Each of a wafer polisher's four heads turns by two oiled spur gears, and their cover, 160 a year, must keep the oil in and carry the gearbox that drives them. From the head's axis and the floor plate under the cover, the gear is 186 mm across, with teeth from 8.5 to 38.5 mm high, and its 130 mm nut rises to 56.5 mm; the 78 mm pinion turns 126 mm away, and its 30 mm length ends 48 mm below the gearbox's flange, with 6.9 mm of washer and screw head under it. The gearbox has an 80 x 10 mm spigot and four M6 screws on a 100 mm circle, an M8 x 1 oil meter drips on the gear, four 10 mm pillar studs pass on the diagonals at 106 mm radius, two M6 screws come up 10.5 mm through the floor plate, 144 mm from the axis toward the pinion and 50 mm to each side, screw heads outside reach in to 124 mm, and the gear takes 110 N m.

The gears push each other apart, and this case holds their distance: 110 N m at 90 mm radius is 1.2 kN on the teeth. I mill it from a block of 6061 aluminium, so that one machine places the gearbox's 80 mm seat 126 mm from the middle of the stud holes, which locate the case.

The plan is two circles blended together. Inside, 96 and 42 mm radii clear the teeth by 3 mm. Outside, 118 and 64 mm leave walls 22 mm thick, and 6 mm to the nearest screw heads. The pillar studs pass through solid wall, so their clamping doesn't bend the roof.

The height of 56 mm sets the pinion level with the gear to 0.5 mm and keeps its screw head 1.1 mm off the floor plate. The 12 mm roof takes the whole spigot. Its 134 mm opening clears the nut by 2 mm. The oil meter's thread lies 84 mm from the axis, over the gear. Two M6 threads below hold the floor plate.

CAD program (OpenSCAD, mm):

```openscad
// Gear case.

$fn = 180;

MODULE = 3;
GEAR_TEETH = 60;
PINION_TEETH = 24;
PINION_X = MODULE * (GEAR_TEETH + PINION_TEETH) / 2;
CASE_H = 56;
CASE_ROOF = 12;
CASE_OPENING = 134;
CASE_OUTLINE = [118, 64];  // radii about gear and pinion
CASE_ROOM = [96, 42];
CASE_SCREWS = [[PINION_X + 18, -50], [PINION_X + 18, 50]];
PILLAR_R = 106;
METER_X = -84;
PLANET_BOLTS = 100;  // output bolt circle, four holes at 45 degrees
PLANET_N = 80;  // output spigot g6
CENTRE = [[0, 0]];
eps = 0.01;

function polar(radius, angle) = [radius * cos(angle), radius * sin(angle)];

function bolt_circle(radius, count, start = 0) =
    [for (k = [0 : count - 1]) polar(radius, start + 360 * k / count)];

function shifted(points, by) = [for (p = points) p + by];

module holes(places, diameter, start, end) {
    for (p = places)
        translate([p[0], p[1], start])
            cylinder(d = diameter, h = end - start);
}

module gear_case_plan(radii) {
    // fillets of 12 where the two circles meet
    offset(r = -12) offset(delta = 12) {
        circle(radii[0]);
        translate([PINION_X, 0]) circle(radii[1]);
    }
}

difference() {
    linear_extrude(CASE_H) gear_case_plan(CASE_OUTLINE);
    translate([0, 0, -eps])
        linear_extrude(CASE_H - CASE_ROOF + eps) gear_case_plan(CASE_ROOM);
    holes(CENTRE, CASE_OPENING, -eps, CASE_H + eps);
    holes([[PINION_X, 0]], PLANET_N, -eps, CASE_H + eps);
    holes(bolt_circle(PILLAR_R, 4, 45), 10.2, -eps, CASE_H + eps);
    holes(shifted(bolt_circle(PLANET_BOLTS / 2, 4, 45), [PINION_X, 0]), 6, CASE_H - 17, CASE_H + eps);
    holes(CASE_SCREWS, 6, -eps, 14);
    holes([[METER_X, 0]], 8, CASE_H - CASE_ROOF - eps, CASE_H + eps);  // M8 x 1 for the meter, which drips oil on the gear
}
```
